- Carries a servo motor beside a linear stage and encloses the belt between them.
- Datums: bench, screw axis, bearing housing's rear face.
- Bearing housing: 73 mm wide; M4 threads at ±19.5, heights 12.75 and 45.25; 4 mm dowels at ±31.5, height 38, standing 4 mm out. A 22 mm locknut projects 5 mm.
- Screw axis at height 29, motor axis at 32, 90 mm apart. The motor's face lies 7.5 mm forward of the datum.
- Motor: 2 kg, 38.1 mm pilot, M4 screws on a 47.14 mm square; slides 8 mm in and 2 out.
- Its screws enter a loose nut plate, 61 × 55 × 5 mm, held by two M3 screws and drawn outward by a third.
- Pulleys 50 and 54 mm across; the belt's middle lies 12.5 mm behind the datum, and pulley parts reach 19.
- A 5 mm cable leaves the bearing housing at its left side, height 18.5.
- Belt pull 89 N. 300 a year.

Motor and screw must stay parallel, or the belt runs off. The motor's face and the step that sits on the bearing housing are therefore milled from the same side in one set-up, in a single block of 6061, 163 × 63 × 28 mm.

The step leaves a 4 mm wall over the bearing housing, and the motor bolts to a 5 mm wall. Pockets are cut from the open side, which a lid closes. Between the belt's strands an island stays standing: it stiffens the box and carries two of the lid's six screws.

A slot 38.2 mm wide guides the motor's pilot and four more guide its screws, so the motor slides 10 mm in all without turning. The nut plate's pocket, 71.5 × 56 mm, gives it the same travel. The end wall, almost 7 mm thick, has a hole for the screw that draws the plate outward. A 26 mm hole clears the locknut, and a notch on the left lets the cable out.

The part in CadQuery (millimetres):

```python
"""Belt housing. z = 0 carries the lid; y is the height."""

import math
import cadquery as cq

PITCH = {2: 0.4, 3: 0.5, 4: 0.7, 5: 0.8, 6: 1.0}
CLEAR = {3: 3.4, 4: 4.5, 5: 5.5}
LEAD_IN, EDGE = 0.5, 0.3
DRILL_POINT = 140
DOWEL_L = 10
DOWEL_DEEP = 6
DOWEL_ENTERS, DOWEL_PILOT, PILOT_PAST = DOWEL_L - DOWEL_DEEP + 0.3, 3.8, 0.5
DOWEL_SLIP = 4.03
BASE_L = 413
BODY_W = 73
SCREW_Z = 29
REAR_DOWELS = [(side * 31.5, 38) for side in (-1, 1)]  # locate the belt housing
ACCESSORY = [(side * 19.5, SCREW_Z + way * 16.25) for side in (-1, 1) for way in (-1, 1)]
HOUSING_T = 30
HOUSING_BACK = BASE_L + HOUSING_T
GROOVE_D, GROOVE_OUT = 6, 18.5  # the limit cable climbs to this height along the left side
BELT_PITCH = 5
BELT_TEETH = 68
PULLEY_TEETH = 32
CENTRES = (BELT_TEETH - PULLEY_TEETH) * BELT_PITCH / 2
MOTOR_Y, MOTOR_Z = 435.5, 32
BELT_SLOPE = math.degrees(math.asin((MOTOR_Z - SCREW_Z) / CENTRES))
MOTOR_X = CENTRES * math.cos(math.radians(BELT_SLOPE))
CASE_L = 163
CASE_H = 63
CASE_T = 28
CASE_X = (CASE_L - BODY_W) / 2
LID_Y = MOTOR_Y + CASE_T
STEP_X, STEP_AT = BODY_W / 2 + 0.2, LID_Y - HOUSING_BACK
ROOM_D, ROOM_DEEP, STRAND_WAY, HEAD_ROOM = 54.6, STEP_AT - 4, 8.5, 9  # room for the screw's pulley, both strands and the housing's screws
SLIDE_IN, SLIDE_OUT = 8, 2  # the motor slides in slots, to fit and tension the belt
SLIDE, SLIDE_AT = SLIDE_IN + SLIDE_OUT, (SLIDE_OUT - SLIDE_IN) / 2
NUT_PLATE_L = 61
NUT_PLATE_W = 55
NUT_PLATE_T = 5
NUT_PLATE_AT = (NUT_PLATE_W - NUT_PLATE_L) / 2
KEEPERS = [(-25, way * 16.5) for way in (-1, 1)]
WELL_L, WELL_H, WELL_DEEP, WELL_R = NUT_PLATE_L + SLIDE + 0.5, NUT_PLATE_W + 1, CASE_T - 5, 4.5  # room for the nut plate
WELL_X, JACK_AT = MOTOR_X + NUT_PLATE_AT + SLIDE_AT, WELL_DEEP - NUT_PLATE_T / 2
LOCKNUT_HOLE, PILOT_SLOT = 26, 38.2
LID_SCREWS = [(x, MOTOR_Z + way * z) for x, z in ((CASE_X - 78, 27.5), (38, 10), (CASE_X + 78, 27.5)) for way in (-1, 1)]
LID_TAP = 7.5
NOTCH_X, NOTCH_L = -35.5, 11  # the limit cable leaves the left side here
TOP_HOLE_AT, TOP_TAP = 24, 6
NEMA_HOLES = 47.14
MOTOR_HOLES = [(a * NEMA_HOLES / 2, b * NEMA_HOLES / 2) for a in (-1, 1) for b in (-1, 1)]


def turned(*outline):
    """A solid of revolution about z, from its (radius, z) outline."""
    return cq.Workplane("XZ").polyline(outline).close().revolve(360, (0, 0), (0, 1))


def drill_depth(d, thread):
    return thread + 2 * PITCH[d]


def point_length(d):
    return d / 2 / math.tan(math.radians(DRILL_POINT / 2))


def tapped(d, thread):
    """A blind tapped hole that runs down from z = 0, with its tap drill."""
    core, deep = d - PITCH[d], drill_depth(d, thread)
    return turned((0, 0), (d / 2, 0), (d / 2, -thread), (core / 2, -thread), (core / 2, -deep), (0, -deep - point_length(core)))


def reamed(d, deep):
    """A blind dowel hole that runs down from z = 0, with its lead-in and its pilot drill."""
    pilot = DOWEL_PILOT / 2
    return turned((0, 0), (d / 2 + EDGE, 0), (d / 2, -EDGE), (d / 2, -deep), (pilot, -deep), (pilot, -deep - PILOT_PAST), (0, -deep - PILOT_PAST - point_length(2 * pilot)))


def belt_room():
    """Round the screw's pulley and along both strands; the island between them stiffens the housing and carries the lid."""
    island = (
        cq.Workplane("XY")
        .box(CENTRES, ROOM_D - 2 * STRAND_WAY, ROOM_DEEP, centered=(False, True, False))
        .cut(cq.Workplane("XY").circle(ROOM_D / 2).extrude(ROOM_DEEP))
    )
    return (
        cq.Workplane("XY")
        .center(CENTRES / 2, 0)
        .slot2D(CENTRES + ROOM_D, ROOM_D)
        .extrude(ROOM_DEEP)
        .cut(island)
        .rotate((0, 0, 0), (0, 0, 1), BELT_SLOPE)
        .translate((0, SCREW_Z, 0))
    )


case = cq.Workplane("XY").box(CASE_L, CASE_H, CASE_T, centered=(True, True, False)).translate((CASE_X, MOTOR_Z, 0))
# step for the bearing housing
case = case.cut(
    cq.Workplane("XY")
    .box(CASE_L, CASE_H, CASE_T, centered=(False, True, False))
    .translate((STEP_X - CASE_L, MOTOR_Z, STEP_AT))
)
case = case.cut(belt_room())
case = case.cut(cq.Workplane("XY").pushPoints(ACCESSORY).circle(HEAD_ROOM / 2).extrude(ROOM_DEEP))
case = case.cut(
    cq.Workplane("XY")
    .center(WELL_X, MOTOR_Z)
    .rect(WELL_L, WELL_H)
    .extrude(WELL_DEEP)
    .edges("|Z")
    .fillet(WELL_R)
)

# NEMA 23 pilot
case = case.cut(
    cq.Workplane("XY")
    .center(MOTOR_X + SLIDE_AT, MOTOR_Z)
    .slot2D(SLIDE + PILOT_SLOT, PILOT_SLOT)
    .extrude(CASE_T)
)
case = case.faces(">Z").edges("not(<X or >X or <Y or >Y)").chamfer(LEAD_IN)

case = case.cut(
    cq.Workplane("XY")
    .center(MOTOR_X + SLIDE_AT, MOTOR_Z)
    .pushPoints(MOTOR_HOLES)
    .slot2D(SLIDE + CLEAR[4], CLEAR[4])
    .extrude(CASE_T)
)
case = case.cut(cq.Workplane("XY").center(MOTOR_X, MOTOR_Z).pushPoints(KEEPERS).circle(3 / 2).extrude(CASE_T))
case = case.cut(cq.Workplane("XY").center(0, SCREW_Z).circle(LOCKNUT_HOLE / 2).extrude(CASE_T))
case = case.cut(cq.Workplane("XY").pushPoints(ACCESSORY).circle(CLEAR[4] / 2).extrude(CASE_T))

case = case.cut(
    cq.Workplane("XY", origin=(0, 0, STEP_AT))
    .center(NOTCH_X - GROOVE_D / 2, GROOVE_OUT)
    .slot2D(2 * GROOVE_D, GROOVE_D)
    .extrude(-NOTCH_L)
)

lid_hole = tapped(3, LID_TAP).rotate((0, 0, 0), (1, 0, 0), 180)
for x, y in LID_SCREWS:
    case = case.cut(lid_hole.translate((x, y, 0)))

top_hole = tapped(4, TOP_TAP).rotate((0, 0, 0), (1, 0, 0), -90)
case = case.cut(top_hole.translate((CASE_X, MOTOR_Z + CASE_H / 2, TOP_HOLE_AT)))

dowel_hole = reamed(DOWEL_SLIP, DOWEL_ENTERS)
for x, y in REAR_DOWELS:
    case = case.cut(dowel_hole.translate((x, y, STEP_AT)))

case = case.cut(
    cq.Workplane("YZ", origin=(CASE_X + CASE_L / 2, MOTOR_Z, JACK_AT))
    .circle(CLEAR[3] / 2)
    .extrude(-(CASE_X + CASE_L / 2 - MOTOR_X))
)

result = case
```
